This part seals a 2-inch butterfly valve in three places: round the shut disc, round the stem at every angle, and against both pipe flanges, in water at up to 13.8 bar and 80 °C. Measured from the centre of a 76 mm body bore, the flanges stand 21 mm to each side, the disc is a 55.4 mm sphere with flat hub ends 49.4 mm apart, and a 12.66 mm stem passes through those ends. A stiff ring is bonded inside the part, 75.8 mm outside and 30 mm wide, with a 61 mm bore, flats 55 mm apart and 18 mm stem holes; a 10.5 mm dimple in its outside, 90° from the stem, must stay open for a locating screw, and 3,000 seats are made a year.

Nitrile suits water at this temperature. It is pressed and cured directly on the ring, which holds it to size.

The bore is 54 mm with flats 48 mm apart. That puts 3.5 mm of rubber over the ring, and the disc and its hub ends sink 0.7 mm into it, or 20 percent. The flats keep the hub ends sealed while the disc turns.

The seat is 46 mm long, so it stands 2 mm proud of each flange plane. Each end has 8 mm of rubber beyond the ring and is squeezed by 25 percent; no separate flange gasket is needed.

The ends are 76.8 mm across and grip the body bore by 0.4 mm a side. The stem holes are 11.8 mm, 0.43 mm a side under the stem.

The inner lips are rounded to 5 mm and the outer edges to 3 mm. The dimple is kept free of rubber.

The part in FreeCAD (millimetres):

```python
"""Seat."""

import math
import FreeCAD as App
import Part
from FreeCAD import Vector

LEAST_DRAFT = 1
SEAT_D = 76
BORE = 54
BORE_FLATS = 48
BORE_BLEND = 6
SEAT_W = 46  # its faces are the flange gaskets
SEAT_LIP_R, SEAT_EDGE_R = 5, 3
SEAT_OD, BACKING_D = SEAT_D + 0.8, SEAT_D - 0.2  # the rubber ends grip the body
SEAT_STEM_D = 11.8  # grips the stem
RUBBER = 3.5  # over the backing
BACKING_W, BACKING_HOLE = 30, 17

DRAFT_SLOPE = math.tan(math.radians(LEAST_DRAFT))


def disc(d, w):
    """A cylinder along Y, centred, with its seam at +X, clear of the stem."""
    cylinder = Part.makeCylinder(d / 2, w, Vector(0, 0, -w / 2))
    return cylinder.rotated(Vector(0, 0, 0), Vector(1, 0, 0), 90)


def waterway(grown=0, y=0):
    """The bore with its two flats at the stem."""
    r, flat, blend = BORE / 2 + grown, BORE_FLATS / 2 + grown, BORE_BLEND + grown
    # centre of a corner blend, and where it meets the round of the bore
    cz = flat - blend
    cx = math.sqrt((r - blend) ** 2 - cz**2)
    tx, tz = cx * r / (r - blend), cz * r / (r - blend)
    # middle of the blend
    middle = (math.atan2(cz, cx) + math.pi / 2) / 2
    mx, mz = cx + blend * math.cos(middle), cz + blend * math.sin(middle)

    def line(*points):
        return Part.LineSegment(*[Vector(x, y, z) for x, z in points]).toShape()

    def arc(*points):
        return Part.Arc(*[Vector(x, y, z) for x, z in points]).toShape()

    return Part.Wire(
        [
            line((-cx, flat), (cx, flat)),
            arc((cx, flat), (mx, mz), (tx, tz)),
            arc((tx, tz), (r, 0), (tx, -tz)),
            arc((tx, -tz), (mx, -mz), (cx, -flat)),
            line((cx, -flat), (-cx, -flat)),
            arc((-cx, -flat), (-mx, -mz), (-tx, -tz)),
            arc((-tx, -tz), (-r, 0), (-tx, tz)),
            arc((-tx, tz), (-mx, mz), (-cx, flat)),
        ]
    )


def make_backing():
    backing = disc(BACKING_D, BACKING_W)
    end = RUBBER + BACKING_W / 2 * DRAFT_SLOPE
    opening = Part.makeLoft(
        [
            waterway(end, -BACKING_W / 2),
            waterway(RUBBER),
            waterway(end, BACKING_W / 2),
        ],
        True,  # solid
        True,  # ruled
    )
    backing = backing.cut(opening)
    for up in (1, -1):
        stem_hole = Part.makeCone(
            BACKING_HOLE / 2,
            BACKING_HOLE / 2 + SEAT_D * DRAFT_SLOPE,
            SEAT_D,
            Vector(0, 0, 0),
            Vector(0, 0, up),
        )
        backing = backing.cut(stem_hole)
    return backing


def seat_outside():
    """Rubber and backing as one, before the stem holes."""
    groove = disc(2 * SEAT_OD, BACKING_W).cut(disc(BACKING_D, BACKING_W))
    bore = Part.Face(waterway(y=-SEAT_W)).extrude(Vector(0, 2 * SEAT_W, 0))

    seat = disc(SEAT_OD, SEAT_W)
    rims = [e for e in seat.Edges if isinstance(e.Curve, Part.Circle)]
    seat = seat.makeFillet(SEAT_EDGE_R, rims)
    seat = seat.cut(groove).cut(bore)

    inside = BORE / 2 + 1  # holds the bore's edges but not the rim's
    lips = [
        e
        for e in seat.Edges
        if abs(e.CenterOfMass.y) > SEAT_W / 2 - 0.01 and e.BoundBox.ZMax < inside
    ]
    return seat.makeFillet(SEAT_LIP_R, lips)


stem = Part.makeCylinder(SEAT_STEM_D / 2, 2 * SEAT_D, Vector(0, 0, -SEAT_D))

result = seat_outside().cut(make_backing()).cut(stem).removeSplitter()
Part.show(result)
```
